- Carries the rating data of a bench motor, to be read by someone seated in front of it.
- Sits on a powder-coated steel tube, 69.85 mm across and 77 mm long, lying level. Datum: the tube's axis and mid-length.
- Plastic end housings butt against both ends of the tube and come off for repair.
- A saddle covers the tube from below, up to 37° under the horizontal at front and back.
- Wiped often with damp or oily cloths; polishing compound settles on it.
- Must stay down on the curve for the life of the motor.
- 20,000 a year.

PET film stands up to oil and wiping, and a steel-rule die cuts it cheaply. At 0.25 mm the film wraps the tube easily: the strain at its surface is about 0.25 / 70, or 0.4%. That is elastic, so the film keeps trying to lie flat, and only adhesive holds it down. The peel is slight: with a modulus of about 4,000 MPa it is 4,000 × 0.25³ / (24 × 35²), or 0.002 N per mm of edge. The whole back therefore carries a permanent acrylic adhesive of a grade for powder coat, which resists some tenths of a newton per mm, and the tube is wiped free of grease first.

It is 76 mm long on the 77 mm tube. Each end stops 0.5 mm short, so the label never bridges a seam that has to open. Round the tube it covers 66°, about 40 mm of arc. That fits between the front edge of the saddle and the top of the tube, where a seated user sees all of it.

The corners have a 2 mm radius, since square ones are the first to lift under a cloth.

The part in CadQuery (millimetres):

```python
"""Label."""

import cadquery as cq

LABEL_R = 2
TUBE_D = 69.85
LABEL_L = 76
LABEL_ARC = 66
LABEL_T = 0.25

# Part of a ring about z, with its middle on +x.
label = (
    cq.Workplane("XZ")
    .moveTo(TUBE_D / 2 + LABEL_T / 2, 0)
    .rect(LABEL_T, LABEL_L)
    .revolve(LABEL_ARC, (0, 0, 0), (0, 1, 0))
    .edges("%LINE and (not |Z)")
    .fillet(LABEL_R)
    .rotate((0, 0, 0), (0, 0, 1), -LABEL_ARC / 2)
)

result = label
```
